A toy excavator's upper body turns on a flat turntable. The hub holds the turning ring down on the fixed base and lets an air hose through the middle. Heights are from the base's top face.

- Base: ABS, with a hole 22.0 mm across at the top, tapering to 21.8 mm, 8 mm deep. The hub is fixed there for good at the factory.
- Turning ring: acetal. Its floor is 1.5 mm thick, lies on the base and has a 24.24 mm hole that runs round the hub.
- A greased O-ring, 24 mm inside with a 2 mm cord, lies on that floor round the hub. It must be squeezed by 15%, the same in every kit, to give a steady drag.
- A 4 mm hose passes through and twists up to 174° each way. It needs at least 15 mm of free width.
- When the model is lifted by its cab, the chassis hangs on the hub: about 7 N, or 15 N with a jerk.
- 20,000 a year.

The drag must not depend on how hard someone presses during welding, so the hub has a shoulder that seats on the base. From there to the flange's underside is 3.2 mm: 1.5 mm of ring floor and a 1.7 mm gap, which squeezes the 2 mm cord by 15%.

It is moulded in ABS to weld to the ABS base. The spigot is 22 mm across, tapers with the hole and reaches 7.8 mm down, 0.2 mm short of the hole's open end. The two tapers match with almost no room, so a spigot moulded only 0.05 mm too wide grips about 2 mm before the shoulder lands. It must be pressed on while the weld is soft until the shoulder seats; pressing harder then changes nothing.

Above the shoulder the hub is 24 mm across, less a little draft, and guides the ring with about 0.15 mm of play all round. The flange is 30 mm across and 1.5 mm thick. It covers the O-ring's 28 mm and carries the hanging chassis.

The bore is 18.8 mm at its narrowest and widens upward for draft. That leaves the hose room to twist without rubbing.

The part in CadQuery (millimetres):

```python
"""Turntable hub."""

from math import radians, tan
import cadquery as cq

BEAM_T = 7.8
DRAFT, WALL = 0.6, 1.5
HUB_D = 24
HUB_FLANGE_D = 30
DRAG_GAP = 1.7
HUB_SPIGOT_D = 22


def turned(profile):
    """A solid of revolution about z, from (radius, z) points."""
    return cq.Workplane("XZ").polyline(profile).close().revolve(360, (0, 0, 0), (0, 1, 0))


def lean(depth):
    return depth * tan(radians(DRAFT))


def make_turntable_hub():
    """Its spigot is welded into the base until the shoulder seats, which sets the squeeze under the flange. z = 0 is the flange's underside"""
    r, spigot, shoulder = HUB_D / 2, HUB_SPIGOT_D / 2, -WALL - DRAG_GAP
    end, tip = shoulder - BEAM_T, spigot - lean(BEAM_T)
    return turned([
        (tip - WALL + lean(WALL - end), WALL),
        (tip - WALL, end),
        (tip - 0.3, end),
        (tip, end + 0.5),
        (spigot, shoulder),
        (r - lean(-shoulder), shoulder),
        (r, 0),
        (HUB_FLANGE_D / 2, 0),
        (HUB_FLANGE_D / 2, WALL),
    ])


result = make_turntable_hub()
```
